Wires run through the hollow middle of a robot's wrist joint, and the joint twists them by up to a full turn each way. At each end they pass a bare Ø8 hole. Design one piece that suits both ends, guards the wires from the edge, and gives them something to be tied to, so that the twist never reaches their contacts.

Measure from the outer face round the hole. At one end the hole is in a circuit board 1.6 mm thick, and 2 mm beneath the board the end of a turning tube begins, which must not be touched. At the other end it is a metal hub that continues as a Ø8 tube.

Two 0.75 mm² silicone wires and two AWG28 wires pass through. Outside the hole there is a clear space of Ø11 and 6 mm. It is fitted by hand without tools. The total is 18,000 a year.

Soft wires rubbing at an edge call for something softer than metal, and a push fit by hand calls for something that gives. TPU does both, and moulding suits 18,000 small pieces.

The plug is Ø8.6 when free, so it is squeezed 0.6 mm in the Ø8 hole and grips without glue. It is 3 mm long. Through the 1.6 mm board it shows 1.4 mm beneath, which leaves 0.6 mm to the turning tube.

A Ø10 lip, 1.2 mm thick, stops it at the face, and its edges are rounded by 0.6 mm where the wires bend over them. The bore is about Ø6.7 when free. TPU yields but hardly shrinks in volume, so in the Ø8 hole the bore closes by about as much as the plug, to about Ø6.1. The two thick wires, about Ø2.4 each, take 4.8 mm side by side, and the thin ones lie in the gaps beside them.

For the ties, a curved tongue 1.2 mm thick rises to 5 mm above the face over about 85° of the lip. Being curved, it is stiffer than a flat tab, and it leaves the rest of the mouth open for the wires. The bore and tongue are tapered to leave the mould.

The model, in FreeCAD:

```python
"""Small wire bush."""

import math
import FreeCAD as App
import Part
from FreeCAD import Vector

EDGE = 0.3
DRAFT = 1
tube_d = 10
TUBE_WALL = 1
BUSH_LIP = 1.2
BUSH_LENGTH = 3
BUSH_WALL = 0.7
BUSH_GRIP = 0.6
TONGUE_T = 1.2
TONGUE_H = 5
TONGUE_ARC = 70

AXIS = Vector(0, 0, 1)


def half_section(points):
    """The face to revolve about z, from (radius, z) points."""
    corners = [Vector(r, 0, z) for r, z in points]
    return Part.Face(Part.makePolygon(corners + corners[:1]))


bore = tube_d - 2 * TUBE_WALL
grip_r = (bore + BUSH_GRIP) / 2
bush = half_section([
    ((bore - 2 * BUSH_WALL + 0.1) / 2, BUSH_LIP),
    (tube_d / 2, BUSH_LIP),
    (tube_d / 2, 0),
    (grip_r, 0),
    (grip_r, -BUSH_LENGTH + EDGE),
    (grip_r - EDGE, -BUSH_LENGTH),
    ((bore - 2 * BUSH_WALL + 0.2) / 2, -BUSH_LENGTH),
]).revolve(Vector(0, 0, 0), AXIS, 360)
bush = bush.makeFillet(0.6, [e for e in bush.Edges if e.CenterOfMass.z > BUSH_LIP - 0.01])

# Curved tongue with round ends, drafted on all sides
tongue_r = (tube_d + bore - 2 * BUSH_WALL) / 4
root_z = BUSH_LIP / 2
height = TONGUE_H - root_z
root = TONGUE_T / 2
tip = root - height * math.tan(math.radians(DRAFT))

tongue = half_section([
    (tongue_r - root, root_z),
    (tongue_r + root, root_z),
    (tongue_r + tip, TONGUE_H),
    (tongue_r - tip, TONGUE_H),
])
tongue = tongue.rotated(Vector(0, 0, 0), AXIS, 270 - TONGUE_ARC / 2)
tongue = tongue.revolve(Vector(0, 0, 0), AXIS, TONGUE_ARC)

right_end = Part.makeCone(root, tip, height, Vector(tongue_r, 0, root_z), AXIS, 180)
right_end = right_end.rotated(Vector(0, 0, 0), AXIS, 270 + TONGUE_ARC / 2)
left_end = Part.makeCone(root, tip, height, Vector(-tongue_r, 0, root_z), AXIS, 180)
left_end = left_end.rotated(Vector(0, 0, 0), AXIS, 90 - TONGUE_ARC / 2)

tongue = tongue.multiFuse([right_end, left_end]).removeSplitter()

result = bush.fuse(tongue).removeSplitter()
Part.show(result)
```
